This part closes the front of a control cabinet and carries its door and a removable service panel.

Positions are from the centreline and the lower edge.
- Cabinet front: 700 wide, 1756 high; thin side walls, floor and roof meet it from behind.
- Door: 636 x 1278, centred 1069 up, set into the front with 3 mm of gap all round. It weighs about 20 kg.
- Three hinges on the right at 536, 1034 and 1532 up. Each has two M4 screws, 336 from the centreline, ±16 in height.
- Service panel: 636 x 410, lies on the front, centred 213 up, with four M6 screws on 468 x 382.
- Screws must go in from the front, with no access behind.
- People touch the edges. 120 needed yearly.

A flat plate does this job, since the cabinet's walls stiffen it from behind. It is laser cut in one piece, so the door's opening can't be pulled out of square by corner welds.

The door needs an opening of 642 × 1284. That leaves strips only 29 wide at the sides, which is why the plate is 3 mm. Hung at its edge, the 20 kg door makes 196 N × 0.32 m = 63 N m. Over the 996 between outer hinges this is a pull of just 63 N.

The service opening is 576 × 350, so the panel overlaps it by 30 on every side. A 39 mm strip remains between the two openings.

Countersunk rivet nuts take all the screws from the front: six M4 for the hinges and four M6 for the panel. Cut edges are broken by 0.3 for people's hands. The material is DC01, powder coated after welding.

CAD program (FreeCAD, mm):

```python
"""Cabinet frame. Its front lies on y = 0 and looks toward -y; z = 0 is 80 below its lower edge."""

import FreeCAD as App
import Part
from FreeCAD import Vector

EDGE_BREAK = 0.3  # on the cut edges of large pieces that a hand meets
RIVET_NUT = {4: (6.1, 8.5), 5: (7.1, 10.5), 6: (9.1, 14), 8: (11.1, 15)}  # hole, and length as set
RIVET_NUT_SINK = 1.2
BASE_H = 80
BAY = 700  # the cabinet's bay
CABINET_TOP = 1836
CABINET_T = 3
DOOR = (636, 1278)
DOOR_Z = 1149
DOOR_GAP = 3
DOOR_HINGE_Z = (616, 1114, 1612)
HINGE_SCREWS = (16.5, 16)
SERVICE, SERVICE_Z, SERVICE_SCREWS = (636, 410), 293, (468, 382)
Y = Vector(0, 1, 0)


def grid(dx, dz):
    """The four corners of a rectangle."""
    return [Vector(i * dx / 2, 0, k * dz / 2) for i in (-1, 1) for k in (-1, 1)]


def block(x0, x1, y0, y1, z0, z1):
    return Part.makeBox(x1 - x0, y1 - y0, z1 - z0, Vector(x0, y0, z0))


def nut_holes(spots, d, t):
    """Countersunk holes for blind rivet nuts."""
    r = RIVET_NUT[d][0] / 2
    tools = []
    for spot in spots:
        tools.append(Part.makeCylinder(r, t, spot, Y))
        tools.append(Part.makeCone(r + RIVET_NUT_SINK, r, RIVET_NUT_SINK, spot, Y))
    return tools


def break_edges(sheet, t, size):
    """Along the outline and openings of a sheet of thickness t, but not round its holes. A size of 0 leaves the piece as it is cut."""
    if not size:
        return sheet
    rims = [e for e in sheet.Edges
            if len(e.Vertexes) == 2 and abs(e.Vertexes[0].Y - e.Vertexes[1].Y) < t / 2]
    return sheet.makeChamfer(size, rims)


def opening(x, z, width, height, radius, depth):
    tool = block(x - width / 2, x + width / 2, 0, depth, z - height / 2, z + height / 2)
    corners = [e for e in tool.Edges if abs(e.Vertexes[0].Y - e.Vertexes[1].Y) > depth / 2]
    return tool.makeFillet(radius, corners)


def hinge_spots(x, z, side):
    """The two screws of one leaf of a hinge whose pin stands at x."""
    return [Vector(x + side * HINGE_SCREWS[0], 0, z + k * HINGE_SCREWS[1]) for k in (-1, 1)]


def service_spots():
    return grid(*SERVICE_SCREWS)


def door_hinge_spots(side):
    """In the cabinet door's frame: on its own leaf, or to the right of the pins."""
    return [spot for z in DOOR_HINGE_Z for spot in hinge_spots((DOOR[0] + DOOR_GAP) / 2, z - DOOR_Z, side)]


frame = block(-BAY / 2, BAY / 2, 0, CABINET_T, BASE_H, CABINET_TOP)
frame = frame.cut(opening(0, DOOR_Z, DOOR[0] + 2 * DOOR_GAP, DOOR[1] + 2 * DOOR_GAP, 3, CABINET_T))
frame = frame.cut(opening(0, SERVICE_Z, SERVICE[0] - 60, SERVICE[1] - 60, 10, CABINET_T))
for tool in nut_holes([Vector(0, 0, SERVICE_Z) + spot for spot in service_spots()], 6, CABINET_T):
    frame = frame.cut(tool)
for tool in nut_holes([Vector(0, 0, DOOR_Z) + spot for spot in door_hinge_spots(1)], 4, CABINET_T):
    frame = frame.cut(tool)
frame = break_edges(frame, CABINET_T, EDGE_BREAK)

result = frame
Part.show(result)
```
